Design the disc that turns liquid into drops on a crop-spraying drone. Drop size is set by the disc's speed, up to 15,000 rpm.

Datum: the disc's lower face on its axis, z up.
- Shaft: 6 mm with a flat 2.5 mm from the axis; a shoulder above at z = 9, and an M5 nut below at z = 0.
- A fixed feed collar, 56 mm across, has its underside at z = 15. Liquid drips from six holes on an 11.5 mm radius, up to 4.5 litres a minute in all.
- Two screw heads under the collar, 19 mm from the axis, hang down to z = 13.
- Pesticides, solvents in them, and fine grit.
- It should come off for cleaning with one spanner.
- 80,000 a year.

At 82 mm across, the rim reaches 0.041 × 1,571 = 64 m/s at full speed. Glass-filled PPS stands the chemicals, and moulding forms the fine rim in one shot. Spin stress round the bore of a flat disc this size is about 6 MPa, and the teeth bend the 2 mm plate besides.

The drips land inside a 15 mm radius, on bare plate. From there twelve ribs, 4 mm high, catch the liquid and bring it up to speed, so that it doesn't slip on the plate. At the rim stand 36 teeth, 10 mm tall, with gaps of about 2 mm that break the drops again. Each tooth pulls outward with some 22 N, about 5 MPa at its foot, and tapers upward to stay light. The pull acts 5 mm above the middle of the plate, so the teeth bend it with 36 × 22 × 5 / (2π × 37) = 17 N mm per mm of rim, which is 6 × 17 / 2² = 26 MPa. At the stiff hub it is up to half as much again. With the spin stress that stays below 50 MPa, and the material breaks at some 150 MPa, so 2 mm is enough. The teeth stand outside the collar and the ribs pass below its screws. A 9 mm hub with a D-shaped bore fills the length between shoulder and nut.

The part in FreeCAD (millimetres):

```python
"""Spray disc."""

import math
import FreeCAD as App
import Part
from FreeCAD import Vector

Z = Vector(0, 0, 1)
DRAFT = 1


def tan(angle):
    return math.tan(math.radians(angle))


def box(x0, x1, y0, y1, z):
    return Part.makePolygon([Vector(x0, y0, z), Vector(x1, y0, z), Vector(x1, y1, z), Vector(x0, y1, z), Vector(x0, y0, z)])


DISC_D = 82
DISC_HUB = 9
DISC_RIBS = 12
DISC_TEETH = 36


def around(feature, count):
    return [feature.rotated(Vector(0, 0, 0), Z, k * 360 / count) for k in range(count)]


r = DISC_D / 2
disc = Part.makeCone(r, r - 0.5, 2)
hub = Part.makeCone(6.5, 5.8, DISC_HUB - 2, Vector(0, 0, 2))
disc = disc.fuse(hub)
root = [e for e in disc.Edges if isinstance(e.Curve, Part.Circle) and abs(e.Curve.Radius - 6.5) < 1e-4]
disc = disc.makeFillet(1, root)

inset = (6 - 2) * tan(DRAFT)
rib = Part.makeLoft([box(15, r - 10, -0.7, 0.7, 2), box(15 + inset, r - 10 - inset, -0.7 + inset, 0.7 - inset, 6)], True, True)
ribs = around(rib, DISC_RIBS)  # ribs throw the liquid out
tooth = Part.makeLoft([box(r - 6, r - 0.8, -2.2, 2.2, 2), box(r - 5.6, r - 3.6, -1.8, 1.8, 12)], True, True)
teeth = around(tooth, DISC_TEETH)  # and the teeth break the drops again
disc = disc.fuse(ribs + teeth)

bore = Part.makeCylinder(3.05, DISC_HUB)
flat = Part.makeBox(4, 8, DISC_HUB, Vector(2.55, -4, 0))
disc = disc.cut(bore.cut(flat))

result = disc
Part.show(result)
```
